A sprung drive unit hangs from this horizontal carrier, which slides up and down on a single guide. All positions are from the unit's vertical swivel axis. A bearing housing comes up from below: body 84 mm, flange 124 mm, four M8 screws on a 106 mm circle. Two coil springs, 49 mm outside, press down 100 mm to left and right with up to 405 N each; inside each, a fixed 14 mm stem passes through without touching, and a 28 mm shoulder above and a 24 mm washer below end the travel. The guide's upright, 80 mm wide, is welded on 70 mm ahead. A lift pulls up with 1,049 N, 156 mm behind, through two 6 mm links, 26 mm wide and 21 mm apart. Make 150 a year, for dusty indoor floors.

Lifting is the worst case. The lift pulls 156 mm behind the load it raises, so 1,049 × 0.156 = 164 N·m runs forward through the carrier to the guide.

The weakest section lies beside the bearing's bore, through the front screw holes, where about 55 mm of width is left. In 10 mm S235 that gives some 180 MPa, without counting the bearing flange below. An 8 mm plate would see about 280 MPa, beyond the steel's yield.

The outline follows the forces: a cross-arm with round ends for the springs, a tail that narrows toward the links, and a front edge as wide as the upright. It is laser-cut. Links and upright are welded on first; then the 84 mm seat is bored and the spring seats are milled, 50 mm wide and 5 mm deep, so distortion doesn't reach them.

The stems' holes are 17 mm. That leaves 1.5 mm all round, so only the guide guides, and both stops still land on solid metal.

CAD program (CadQuery, mm):

```python
"""Saddle. X runs ahead from the swivel axis, Z up from the floor."""

import cadquery as cq

THICK_T = 10  # plate thickness
DRIVE_X = 510
SWIVEL_D = 84
SWIVEL_PCD = 106
SADDLE_Z = 200
SADDLE_TOP = SADDLE_Z + THICK_T
POST_Y = 100
POST_HOLE = 17
SPRING_POCKET = (50, 5)
UPRIGHT_X, UPRIGHT = 70, (80, 80)  # on the saddle's front edge, with a land for a fillet weld above and below it
LIFT_X = 666  # like DRIVE_X, measured rearward from the vehicle's front
METRIC = {
    3: (0.5, 3.4, 5.5, 5.7, 1.65, 2.5, 5.5, 2.4),
    4: (0.7, 4.5, 7, 7.6, 2.2, 3, 7, 3.2),
    5: (0.8, 5.5, 8.5, 9.5, 2.75, 4, 8, 4.7),
    6: (1, 6.6, 10, 10.5, 3.3, 5, 10, 5.2),
    8: (1.25, 9, 13, 14, 4.4, 6, 13, 6.8),
    10: (1.5, 11, 16, 17.5, 5.5, 8, 16, 8.4),
    12: (1.75, 13.5, 18, 21, 6.6, 10, 18, 10.8),
}


def clear(d):
    """Radius of the clearance hole for a screw."""
    return METRIC[d][1] / 2


tip, waist, half = DRIVE_X - LIFT_X - 24, 58, UPRIGHT[0] / 2
slot_w = SPRING_POCKET[0] + 10

arms = (
    cq.Workplane("XY", origin=(0, 0, SADDLE_Z))
    .slot2D(2 * POST_Y + slot_w, slot_w, 90)
    .extrude(THICK_T)
)

saddle = (
    cq.Workplane("XY", origin=(0, 0, SADDLE_Z))
    .polyline([
        (tip, -20), (-45, -waist), (45, -waist), (UPRIGHT_X, -half),
        (UPRIGHT_X, half), (45, waist), (-45, waist), (tip, 20),
    ])
    .close()
    .extrude(THICK_T)
    .edges("|Z").edges("<X").fillet(8)
    .union(arms)
    .faces(">Z").workplane(origin=(0, 0, SADDLE_TOP))
    .hole(SWIVEL_D)
    .polarArray(SWIVEL_PCD / 2, 45, 360, 4)
    .hole(2 * clear(8))
    .pushPoints([(0, -POST_Y), (0, POST_Y)])  # spring seats
    .cboreHole(POST_HOLE, SPRING_POCKET[0], SPRING_POCKET[1])
)

result = saddle
```
